Rain and wash water in a vehicle's cargo tub must not run past the floor's front and rear edges on to the drives below. The floor panel is screwed down on the heads of blind nuts, 13 mm across and 2 mm high, which stand on steel supports 30 and 40 mm wide. Along each edge there are four, at 90 and 250 mm either side of the centre line. Seals along the floor's sides leave 660 mm between them. The floor comes off for service and goes back on, at -20 to 45 °C. The yearly need is 600.

The nut heads already set the gap at 2 mm, so the seal only has to be thicker than that by the right amount. A 3 mm strip of closed-cell EPDM foam is squeezed by a third. The screws then tighten on steel, and nobody can crush the seal. Closed cells don't soak up water, and EPDM stands weather and cold.

The strip is 26 mm wide, which leaves 6 mm of foam on each side of a hole. The holes are 14 mm, 1 more than the nut heads, so the foam lies flat round them. At 660 mm long the ends would only just touch the side seals, and that isn't enough to keep water out. A strip cut 2 mm short would leave 1 mm open at each end, and the play round the nut heads, here and in the side seals, can add another 1 mm. So the strip is 666 mm long, 3 mm more at each end, and even then its ends press on the side seals by 1 mm. They are pushed down flat between the side seals before the floor goes on.

With 600 identical strips a year, a steel-rule die is cheap and cuts outline and holes in one stroke. The holes are symmetrical, so the strip fits either way round and at both ends.

The part in CadQuery (millimetres):

```python
"""End gasket."""

import cadquery as cq

RIVET_HEAD = 13
GASKET_T = 3
GASKET_W = 26
FLOOR_SCREW_Y = 343
FLOOR_CROSS_Y = (-250, -90, 90, 250)
END_PRESS = 3  # more at each end than the gap between the side seals

length = 2 * FLOOR_SCREW_Y - GASKET_W + 2 * END_PRESS
holes = FLOOR_CROSS_Y

gasket = (
    cq.Workplane("XY")
    .rect(length, GASKET_W)
    .pushPoints([(x, 0) for x in holes])
    .circle((RIVET_HEAD + 1) / 2)
    .extrude(GASKET_T)
)

result = gasket
```
